Between the yoke and each jaw of an air gripper we want rolling contact, to keep friction out of the grip. The roller turns on a hardened 3 mm pin, held at both ends in a fork with a 6.4 mm gap. It runs in a straight slot, 6 mm wide, in a hardened and ground steel plate 6 mm thick. A stroke rolls it 7.1 mm along the slot and the return brings it back, pressing on the opposite flank. The load is 250 N at 8 bar, and 500 N if one jaw is blocked. It gets grease at assembly and again about every million cycles. We need 800 a year.

Only about 1.5 mm of wall fits between the 3 mm pin and the 6 mm slot, too little for a needle bearing. So this is a plain ring turning on its pin in grease.

The outside is 5.97 mm. The 0.03 mm of play lets it touch one flank at a time and roll, instead of rubbing on both. The bore is 3.03 mm, for a running fit. It is 6 mm long, as wide as the slot's plate, with 0.2 mm free on each side in the fork.

After the 0.3 mm chamfers, 5.4 mm of line carries the load. That gives about 750 MPa at 250 N and some 1,060 MPa at 500 N. Soft steel would be rolled flat, so I use 100Cr6, turned from bar, hardened right through and ground outside and in the bore.

The part in CadQuery (millimetres):

```python
"""Roller. Turns on the drive pin and rolls along the yoke's slot. Origin: its middle."""

import cadquery as cq

LEAD_IN = 0.3
PIN_D = 3
CAM_W = 6
ROLLER_D, ROLLER_BORE, ROLLER_L = CAM_W - 0.03, PIN_D + 0.03, 6

roller = (
    cq.Workplane("XY")
    .cylinder(ROLLER_L, ROLLER_D / 2)
    .faces(">Z")
    .workplane()
    .hole(ROLLER_BORE)
    .edges("%CIRCLE")
    .chamfer(LEAD_IN)
)

result = roller
```
